- Job: one of two brackets that hang a 1U device in a 19-inch rack. The same part must serve left and right.
- Datum: the device's front, the device's side, and mid-height.
- Device: four M4 threads on a 25 mm square, centred 30 mm behind the front at mid-height. The screws have 90 degree countersunk heads, 7.2 mm across and 1.8 mm high, which must end below the surface.
- Rack: two screws, #10-32 or M6, 11.35 mm outboard of the device's side and 15.875 mm above and below mid-height. Allow 1 mm of error sideways.
- A flat 2 mm steel stiffener, cut to match, is welded behind the front. It needs a flat 7 mm land at mid-height.
- Room: 43.66 mm high, 20.1 mm outboard at the front, but only 2.5 mm outboard behind the post's face.
- Load: 25 N down, 150 mm behind the front, with a factor of 1.5 on yield. Separately, 125 N sideways at the front device screws.
- Indoors; 100,000 a year.

With 2.5 mm of room beside the device, the leg is 2 mm sheet, which just holds the screw heads: the 8 mm countersinks go 1.85 mm deep.

The weight's 3.75 N m pulls the lower rack screw with 100 N. With 1 mm of error that acts 11.4 mm from the middle of the leg's thickness and gives about 80 MPa over half the height, against a yield of at least 140 MPa. The sideways load alone gives 72 MPa.

The material is electro-galvanised DC01, stamped in a progressive die, then tumbled and powder coated. The shape is symmetrical about mid-height, so turning it over changes sides.

Slots of 11.8 x 6.9 mm pass M6 and leave about 3 mm for #10-32 screws to move outward. They start 2 mm from the 1 mm bend radius, so they are pierced after bending. The height is 42.8 mm, which leaves room for the coat. Between the slots, 24.8 mm of plain metal takes the weld.

The part in OpenSCAD (millimetres):

```openscad
// Ear. Front face on x = 0, the device's side on y = 0. Turned over, it serves the other side.

$fn = 96;

RACK_PITCH = 31.75;
T = 2;
EAR_L = 50;
EAR_H = 42.8;
EAR_W = 19.5;
BEND_R = 1;
CORNER_R = 3;
SLOT_L = 11.8;  // EIA-310 rack slots, for #10-32 to M6
SLOT_W = 6.9;
SLOT_Y = 10.9;  // from the device's side; on a device 442.4 wide the slots take the posts' 465.1
HOLE_D = 4.3;  // for M4 countersunk screws; ISO 273 fine clearance
SINK_D = 8;
HOLE_PITCH = 25;
PATTERN_X = 30;  // middle of the four holes, from the front face
eps = 0.01;

// The two rack slots, through the flange.
module flange_slots() {
    for (z = [-1, 1] * RACK_PITCH / 2)
        translate([-eps, -SLOT_Y, z])
            rotate([90, 0, 90])
                linear_extrude(T + 2 * eps)
                    hull()
                        for (x = [-1, 1] * (SLOT_L - SLOT_W) / 2)
                            translate([x, 0]) circle(d = SLOT_W);
}

// Points of the bend at radius r, from angle a to angle b.
function bend(r, a, b) = [
    for (i = [0 : $fn / 4])
        let (t = a + (b - a) * i / ($fn / 4))
            [BEND_R + T + r * cos(t), -BEND_R - T + r * sin(t)]
];

module profile() {
    polygon(concat(
        bend(BEND_R + T, 90, 180),
        [[0, -EAR_W], [T, -EAR_W]],
        bend(BEND_R, 180, 90),
        [[EAR_L, -T], [EAR_L, 0]]
    ));
}

// Outline of one leg, with its two far corners rounded.
module leg(length) {
    hull() {
        translate([-eps, -EAR_H / 2]) square([eps, EAR_H]);
        for (y = [-1, 1] * (EAR_H / 2 - CORNER_R))
            translate([length - CORNER_R, y]) circle(CORNER_R);
    }
}

// Countersunk hole, down from z = 0.
module csk_hole() {
    translate([0, 0, -T - eps])
        cylinder(d = HOLE_D, h = T + 2 * eps);
    translate([0, 0, -SINK_D / 2])
        cylinder(r1 = 0, r2 = SINK_D / 2 + eps, h = SINK_D / 2 + eps);
}

difference() {
    intersection() {
        linear_extrude(EAR_H + 2 * eps, center = true) profile();
        translate([0, eps, 0])
            rotate([90, 0, 0])
                linear_extrude(EAR_W + 2 * eps) leg(EAR_L);
        translate([EAR_L + eps, 0, 0])
            rotate([90, 0, -90])
                linear_extrude(EAR_L + 2 * eps) leg(EAR_W);
    }
    flange_slots();
    for (x = [-1, 1] * HOLE_PITCH / 2, z = [-1, 1] * HOLE_PITCH / 2)
        translate([PATTERN_X + x, -T, z])
            rotate([90, 0, 0]) csk_hole();
}
```
